U-shaped tube of a finned condenser. It carries refrigerant across the coil and back.

- Datum: outer face of the end plate on the closed side. The other plate's outer face is 302 away; both plates are 1 mm thick.
- Between the plates stand 150 aluminium fins with collars. All holes are 7.8 across, and the two holes of a pair are 25 apart.
- The U goes in from one side through all fins at once, and must afterwards grip them tightly to pass heat.
- Open ends: bends of 7.0 tube are brazed into them, 11 deep. They need to stand 7 proud of the plate.
- Closed end: 30 free outside the plate.
- Pressure 30 bar, with hot gas or liquid inside and room air outside.
- 54,000 a year.

The tube must slide through 150 collars and then sit tight in them, so it changes size in place. It is bent from 7.5 × 0.4 copper, which leaves 0.3 in the 7.8 holes. Once it is in the stack, bullets expand the legs to 7.9, which is 0.1 tight. The wall thins to 0.38.

The bullets stop 3 short of the bend, which lies just outside the plate, so the plate is gripped too. The legs are 313 long and end 7 beyond the far plate. There the bore is 7.14, a brazing fit for 7.0 tube.

The bend's middle radius is 12.5, half the pitch. Its outer wall is the weakest place, thinned to about 0.4 × 12.5 / 16.25 = 0.31. At 30 bar the stress is 3 × 7.5 / (2 × 0.31) = 36 MPa, which soft copper carries. The bend stands out about 20, within the 30 allowed.

The model, in OpenSCAD:

```openscad
// Hairpin. As expanded in the coil: the bullets stop short of the bend.
// The bend begins at z = 0 and the legs run up; the outer face of the closed side's plate is at z = 4.

$fn = 96;

TUBE_D = 7.9;
TUBE_WALL = 0.38;
TUBE_PITCH = 25;
LACED_D = 7.5;
LACED_WALL = 0.4;
LACED_LEG = 1;
BULLET_STOP = 3;
HAIRPIN_LEG = 313;
eps = 0.01;

r = TUBE_D / 2;
laced = LACED_D / 2;

// Half a turn of tube below z = 0, from one leg to the other.
module bend(d, wall) {
    rotate([-90, 0, 0])
        rotate_extrude(angle = 180)
            translate([TUBE_PITCH / 2, 0])
                difference() {
                    circle(d = d);
                    circle(d = d - 2 * wall);
                }
}

// A straight leg: as laced at the bend, expanded from the bullet's stop up.
module leg() {
    rotate_extrude()
        polygon([
            [laced, -eps],
            [laced, LACED_LEG],
            [r, BULLET_STOP],
            [r, HAIRPIN_LEG],
            [r - TUBE_WALL, HAIRPIN_LEG],
            [r - TUBE_WALL, BULLET_STOP],
            [laced - LACED_WALL, LACED_LEG],
            [laced - LACED_WALL, -eps]
        ]);
}

union() {
    bend(LACED_D, LACED_WALL);
    for (s = [1, -1])
        translate([s * TUBE_PITCH / 2, 0, 0])
            leg();
}
```
